People on a plant floor read a valve's position from a pointer that turns with the actuator's pinion. Heights count in mm from the actuator's top face.

- Pinion end: Ø24, knurled, with two flats 18 apart, from 10 to 30, above a Ø29.9 shoulder. At home the flats run front to back, and the pointer must face the front.
- Washers of Ø42 and a circlip, up to 3 high, lie round the pinion and should be covered.
- A switch shaft enters a slot in the pinion's end from above, so that end must stay open.
- Room: Ø64 round the axis, up to 34.4, where bolt heads hang below a bridge at 40.
- Motion: 135° to and fro, without slipping; no load except a touch of the hand.
- The mark must be seen from the side and from above.
- Damp, oily air.
- Quantity: 500 a year.

This is a light cover with a readable mark, so I mould it in black ABS, with mark and hub in one piece. It is a cap of Ø61 and 29 high. Its hub rests on the pinion's shoulder, which holds the skirt 0.5 above the actuator; the top ends 0.5 below the pinion's end and leaves the slot free.

Above 14.5 the skirt becomes a cone, from Ø60 to Ø42. A dart on this slope shows from the side as well as from above. It is about 10 wide and 0.4 deep. Left black on black, it shows only by its shadow and can't be read across a plant floor, so I have its whole floor painted white. From 10 m the white dart still spans 10 / 10 000 rad, or 3.4 minutes of arc, and a good eye makes out about 1. The paint is a two-part polyurethane made for ABS, as it must withstand the oily air; the recess shields it from rubbing.

The hub's flats carry the turning. Its bore is 0.09 smaller than the pinion, but only over the top 2.8. Below that it widens by 0.6° a side, so the cap starts easily and grips at the end of the push. The wall is 2.8 and the hub's 2.3 to 2.8, near enough alike to cool evenly. The skirt's 2° of slope lets it leave the mould.

The model, in CadQuery:

```python
"""Indicator. The skirt's lower edge lies on z = 0, 0.5 above the actuator's top face, and the front is -y.

NOSE_Z and INDICATOR_Z count from the actuator's middle, 79 below its top face.
"""

import math

import cadquery as cq

NOSE_D = 24
NOSE_FLATS = 18
NOSE_Z = 89
INDICATOR_D, INDICATOR_TOP_D, INDICATOR_Z, INDICATOR_SKIRT, INDICATOR_H = 61, 42, 79.5, 14, 29
INDICATOR_WALL, HUB_WALL, HUB_TIGHT, HUB_LAND, BORE_DRAFT = 2.8, 2.5, 0.09, 2.8, 0.6
DART_W, DART_HEEL, DART_TIP, DART_CORNER, MARK_DEPTH, MARK_FILLET = 17, 24.5, 29, 1.2, 0.8, 0.3  # the pointer by which the position is read
MOULD_DRAFT = 1
MOULD_FILLET = 0.7


def turned(*corners):
    """A round piece, from the corners of half its section as (diameter, height)."""
    section = cq.Workplane("XZ").polyline([(d / 2, z) for d, z in corners]).close()
    return section.revolve(360, (0, 0, 0), (0, 1, 0))


def drafted(outline, height, draft):
    """A prism that widens by the draft angle from its outline to its far end."""
    spread = abs(height) * math.tan(math.radians(draft))
    end = outline.offset2D(spread, "intersection")[0].moved(cq.Location((0, 0, height)))
    return cq.Workplane(obj=cq.Solid.makeLoft([outline, end], True))


def flatted_bore(d, across, z):
    """The bore of a moulded hub that is pressed onto the knurled end of a shaft with two flats parallel to y."""
    r, x = (d - HUB_TIGHT) / 2, (across - HUB_TIGHT) / 2
    y = math.sqrt(r**2 - x**2)
    return (
        cq.Workplane("XY", origin=(0, 0, z))
        .moveTo(x, -y)
        .lineTo(x, y)
        .threePointArc((0, r), (-x, y))
        .lineTo(-x, -y)
        .threePointArc((0, -r), (x, -y))
        .close()
    )


wall, hub_z = INDICATOR_WALL, NOSE_Z - INDICATOR_Z
outside = [(INDICATOR_D, 0), (INDICATOR_D - 1, INDICATOR_SKIRT), (INDICATOR_TOP_D, INDICATOR_H), (0, INDICATOR_H)]
inside = [(0, INDICATOR_H - wall), (INDICATOR_TOP_D - wall, INDICATOR_H - wall), (INDICATOR_D - 1 - 2 * wall, INDICATOR_SKIRT - 1), (INDICATOR_D - 2 * wall, 0)]

# the shell with its hub
hub_outline = flatted_bore(NOSE_D, NOSE_FLATS, hub_z).offset2D(HUB_WALL).val()
hub = drafted(hub_outline, INDICATOR_H - hub_z - wall / 2, MOULD_DRAFT)
indicator = (
    turned(*outside, *inside)
    .union(hub)
    .edges()
    .filter(lambda e: abs(e.Center().z - (INDICATOR_H - wall)) < 0.01)
    .fillet(MOULD_FILLET)
)

# the bore: a drafted lead-in and the straight land that grips
land_z = INDICATOR_H - HUB_LAND
bore = flatted_bore(NOSE_D, NOSE_FLATS, land_z)
lead_in = drafted(bore.val(), hub_z - land_z, BORE_DRAFT)
indicator = indicator.cut(lead_in).cut(bore.extrude(HUB_LAND))

# the dart, sunk to an even depth below the outside; its whole floor is painted white
dart = cq.Wire.makePolygon(
    [
        cq.Vector(-DART_W / 2, -DART_HEEL, INDICATOR_SKIRT),
        cq.Vector(0, -DART_TIP, INDICATOR_SKIRT),
        cq.Vector(DART_W / 2, -DART_HEEL, INDICATOR_SKIRT),
    ],
    close=True,
)
dart = dart.fillet2D(DART_CORNER, dart.Vertices())
mark = (
    drafted(dart, INDICATOR_H, MOULD_DRAFT)
    .cut(turned((0, 0), *outside).translate((0, 0, -MARK_DEPTH)))
    .faces("<Z")
    .edges()
    .fillet(MARK_FILLET)
)

result = indicator.cut(mark)
```
